Design the gear that drives the hollow reducer under a robot's turret. It is screwed to the reducer's input, which offers a flat seat with six M4 threads on a 76 mm circle round a 60.01 mm boss; the boss runs on upward into a ball bearing that starts 15 mm above the seat. A motor pinion of 26 teeth, module 1.5, 20°, stands 97.5 mm from the axis, with its teeth from 1 mm below the seat to 13 mm above. The gear must turn four times slower than the pinion. It carries up to 23 N m at about 920 rpm, reversing constantly, in a greased bore of 166 mm. Yearly need: 1,500.

A ratio of four to the pinion's 26 teeth means 104 teeth, and (26 + 104) × 1.5 / 2 gives the 97.5 mm between centres. The tip circle is 159 mm, 3.5 mm clear of the bore all round.

The tooth force is 23 / 0.078 = 295 N. On a face 12 mm wide that bends the teeth with less than 40 MPa, so wear matters more than strength. I choose 42CrMo4, turned, hobbed and hardened. The pinion overlaps the 12 mm face by 1 mm on each side, so height errors don't shorten the contact. Each tooth is thinned by 0.08 mm for backlash.

A recess 132 mm across leaves a 7 mm web. It takes weight off a part that reverses all day, and the 4 mm screw heads lie in it below the gear's face, away from the bearing. The 60.03 mm bore centres the gear on the boss and still slides on by hand.

The model, in CadQuery:

```python
"""Centre gear."""

import math
import cadquery as cq


def polar(r, angle):
    return r * math.cos(math.radians(angle)), r * math.sin(math.radians(angle))


CLEAR = {3: 3.4, 4: 4.5, 5: 5.5, 6: 6.6, 8: 9, 10: 11, 12: 13.5, 14: 15.5, 16: 18}  # ISO 273
BACKLASH = 0.08
SHAFT_GRIP = 0.01  # interference of a bearing's inner ring, k5; its outer ring floats in H7
module, teeth, end = 1.5, 104, 12
TURN_BEARING = (60, 78, 10)
grip = 7
edge = 0.5

tip_r = module * (teeth + 2) / 2
bore_r = (TURN_BEARING[0] + 3 * SHAFT_GRIP) / 2
recess_r = 132 / 2


def cut_teeth(blank):
    """Involute teeth of 20 degrees, one of them on +X."""
    pitch, pressure = module * teeth / 2, math.radians(20)
    base, root, tip = pitch * math.cos(pressure), pitch - 1.25 * module, pitch + 1.1 * module

    def half(r):
        roll = math.acos(min(base / r, 1))
        return math.degrees((math.pi * module / 2 - BACKLASH) / (2 * pitch) + math.tan(pressure) - pressure - math.tan(roll) + roll)

    low, high = [[polar(r, side * (180 / teeth - half(r))) for r in (root, pitch, tip)] for side in (-1, 1)]
    gap = (
        cq.Workplane("XY")
        .moveTo(*low[0])
        .threePointArc(low[1], low[2])
        .lineTo(*high[2])
        .threePointArc(high[1], high[0])
        .close()
        .extrude(end)
        .val()
    )
    gaps = cq.Workplane("XY").polarArray(0, 180 / teeth, 360, teeth).eachpoint(lambda loc: gap.moved(loc))
    return blank.cut(gaps)


gear = (
    cq.Workplane("XZ")
    .polyline([
        (tip_r - edge, 0),
        (tip_r, edge),
        (tip_r, end - edge),
        (tip_r - edge, end),
        (recess_r + edge, end),
        (recess_r, end - edge),
        (recess_r, grip),
        (bore_r + edge, grip),
        (bore_r, grip - edge),
        (bore_r, edge),
        (bore_r + edge, 0),
    ])
    .close()
    .revolve(360, (0, 0, 0), (0, 1, 0))
)
gear = cut_teeth(gear)

bolt_holes = cq.Workplane("XY").polarArray(76 / 2, 0, 360, 6).circle(CLEAR[4] / 2).extrude(grip)
result = gear.cut(bolt_holes)
```
